On the cable side of a robot's base, leads leave a window at (0, 134) mm, run down the plate and bend into a hollow pin at (0, 0), rising up to 36 mm off the face; this piece shields them. All places are from the pin's axis on the plate's outer face, y up. The plate is 210 mm wide, ends in R105 below and at y 305 above. A connector plate, 146 × 126 × 6 mm, is centred at (0, 223). Its M5 screws at (±67, 177) and (±67, 269) have heads 8.5 mm wide, which rise to 11 mm off the base's face. Its sockets lie within x ±56, y 178 to 276, reach 22 mm off the base's face, and must take plugs with the cover on. A 6 mm setting hole at (0, −85) must also stay open. M4 threads 11 mm deep are at (±100, 41) and (±100, 230). Dry hall; 100 a year.

The leads set the height. I make the shell 45 mm high with 3 mm walls, so its inside is at 42 mm and clears the highest lead by 6 mm.

Plugs reach the sockets through a well of 118 × 114 mm. Its walls run down to 0.5 mm above the connector plate, so the leads stay shut off while the plugs go in and out. They pass the heads of the plate's screws by 0.75 mm. Such a well inside a shallow shell prints in PA12 powder in one piece, without a mould.

The lower end stops at y −76 with R60 corners, 6 mm short of the edge of the setting hole. Above the pin the sides stay 0.5 mm inside the plate's edges, and draw in by 3 mm toward a square top end at y 302. The R60 corners overhang the plate's round end by up to 2.3 mm, less than the wall's thickness. Screws sit in open notches on ledges 16.5 mm high, where an M4 × 25 reaches 8.5 mm into the plate.

The model, in CadQuery:

```python
"""Cable cover."""

import cadquery as cq

CLEARANCE = {3: 3.4, 4: 4.5, 5: 5.5, 6: 6.6, 8: 9, 10: 11, 12: 13.5}
COVER_SCALLOP = 10
SCALLOP_LIP = 1.5
COVER_WALL = 3


def grid(xs, ys):
    return [(x, y) for x in xs for y in ys]


def pair(half, middle=0):
    return middle - half, middle + half


BASE_HALF = 105
SOCKET_WINDOW, SOCKET_WINDOW_AT = (120, 116, 11), (0, 223)  # the base's opening behind the connector plate: width, height, corner; and its centre
SOCKET_PLATE = (146, 126, 8, 6)  # width, height, corner, thickness
CABLE_COVER_TOP, CABLE_COVER_HIGH, CABLE_COVER_EDGE, CABLE_COVER_LEDGE = 302, 45, 8, 16.5
CABLE_COVER_LEAN = (3, 35)  # its sides draw in toward the square top end: by how much, over what height
CABLE_COVER_END = (76, 60)  # lowest point and corner radius
CABLE_COVER_SCREWS = grid(pair(100), (41, 230))


def rounded(size, at, z0, z1, grow=0.0):
    """A block from z0 to z1 over a rectangle (width, height, corner radius)."""
    return (
        cq.Workplane("XY", origin=(*at, z0))
        .rect(size[0] + 2 * grow, size[1] + 2 * grow)
        .extrude(z1 - z0)
        .edges("|Z")
        .fillet(size[2] + grow)
    )


def scallops(screws, z0, z1, grow=0):
    """A U round each screw of a cover, open toward the nearest side."""
    width = COVER_SCALLOP + 2 * grow
    centres = [(x + (COVER_SCALLOP if x > 0 else -COVER_SCALLOP), y) for x, y in screws]
    return (
        cq.Workplane("XY", origin=(0, 0, z0))
        .pushPoints(centres)
        .slot2D(2 * COVER_SCALLOP + width, width)
        .extrude(z1 - z0)
    )


(low, r), (lean, rise), x, well = CABLE_COVER_END, CABLE_COVER_LEAN, BASE_HALF - 0.5, SOCKET_PLATE[3] + 0.5


def outline(grow, z=0):
    """The cover's plan, drawn at height z."""
    side, end, bottom = x + grow, CABLE_COVER_TOP + grow, -low - grow
    return (
        cq.Workplane("XY", origin=(0, 0, z))
        .moveTo(-side + lean, end)
        .lineTo(-side, CABLE_COVER_TOP - rise)
        .lineTo(-side, r - low)
        .tangentArcPoint((r - x, bottom), relative=False)
        .lineTo(x - r, bottom)
        .tangentArcPoint((side, r - low), relative=False)
        .lineTo(side, CABLE_COVER_TOP - rise)
        .lineTo(side - lean, end)
        .close()
    )


def on_lip(edge):
    """Whether an edge is on the rim of a scallop, above its ledge."""
    c = edge.Center()
    return (
        c.z > CABLE_COVER_LEDGE + 1
        and any(abs(c.y - sy) < COVER_SCALLOP / 2 + 1 for _, sy in CABLE_COVER_SCREWS)
        # not where the scallop's straight sides run into its round end
        and all(abs(c.x - sx) > 0.01 for sx, _ in CABLE_COVER_SCREWS)
    )


room = (
    outline(-COVER_WALL, -1)
    .extrude(CABLE_COVER_HIGH - COVER_WALL + 1)
    .faces(">Z")
    .edges()
    .fillet(CABLE_COVER_EDGE - COVER_WALL + 0.5)
    .cut(scallops(CABLE_COVER_SCREWS, -1, CABLE_COVER_HIGH, COVER_WALL))
)

# A cover open toward -Z, with screws in scallops of its edge
cover = (
    outline(0)
    .extrude(CABLE_COVER_HIGH)
    .faces(">Z")
    .edges("not >Y")
    .fillet(CABLE_COVER_EDGE)
    .cut(scallops(CABLE_COVER_SCREWS, CABLE_COVER_LEDGE, CABLE_COVER_HIGH + 1))
)
cover = cover.edges().filter(on_lip).fillet(SCALLOP_LIP)
cover = cover.cut(room)
cover = cover.cut(
    cq.Workplane("XY", origin=(0, 0, -1))
    .pushPoints(CABLE_COVER_SCREWS)
    .circle(CLEARANCE[4] / 2)
    .extrude(CABLE_COVER_LEDGE + 2)
)

# Well round the sockets
cover = cover.union(rounded(SOCKET_WINDOW, SOCKET_WINDOW_AT, well, CABLE_COVER_HIGH - 1, -1 + COVER_WALL))
cover = cover.cut(rounded(SOCKET_WINDOW, SOCKET_WINDOW_AT, 0, CABLE_COVER_HIGH + 1, -1))

result = cover
```
